- 400 a year, one for each vacuum pump.
- It holds one corner of a sheet-metal terminal cover off the bracket behind it, so that the cover's nut can be tightened without bending the cover.
- It stands round an M5 stud on the bracket's flat face. On one side the flat ends 4 mm from the stud's axis, where the bracket bends back. The stud's foot has a flange 6.5 mm across and 0.8 mm high.
- The cover is 1 mm thick, with a 6.6 mm hole for the stud. Its other fixing point holds its inner face 18 mm from the bracket.
- The nearest wall of the cover is 6.9 mm from the stud's axis. The locknut of the cord clamp, inside the cover, is nearer: its rim is 5.5 mm from that axis.
- Load: the clamping force of the nut. Allow 200 MPa over the stud's 14.2 mm² stress area, which is 2,840 N.
- Surroundings: room air, with the bracket at 200 to 230 °C.

The nut's force has to cross an 18 mm gap at up to 230 °C without the cover sinking in. A plain length of stainless 304 tube does that. It is sawn from 9 × 1 mm stock and tumbled to take off the burrs, so 400 a year need no tooling.

The length is 18 mm, the same as at the cover's other fixing point, so the cover sits parallel to the bracket.

The 7 mm bore passes over the stud's 6.5 mm flange, so the end of the tube rests on the bracket and not on the flange.

The outside has to keep the cover's hole covered. The hole can sit 0.8 mm off the stud and the tube 0.25 mm the other way. The hole's edge then lies 3.3 + 0.8 + 0.25 = 4.35 mm from the tube's centre, still inside its 4.5 mm radius.

The wall's section is 25 mm², so the full clamping force gives 2,840 / 25 = 114 MPa, which 304 bears at this heat. Where the bracket bends back, the tube overhangs the flat by 0.5 mm, or 0.75 mm with its play. That takes at most 2.5 mm² off its seat, and 2,840 / 22.5 = 126 MPa is still bearable.

CAD program (build123d, mm):

```python
"""Spacer."""

from build123d import *

THIN = 1
WEB_X = -48.5
BOX_X = -67.5
SPACER_D = 9
SPACER_WALL = 1
COVER_OUT = WEB_X - BOX_X
SPACER_L = COVER_OUT - THIN


def disc(d, z0, z1, mode=Mode.ADD):
    with Locations((0, 0, (z0 + z1) / 2)):
        Cylinder(d / 2, abs(z1 - z0), mode=mode)


d = SPACER_D
hole = SPACER_D - 2 * SPACER_WALL
h = SPACER_L

with BuildPart() as p:
    disc(d, 0, h)
    Hole(hole / 2)

result = p.part
```
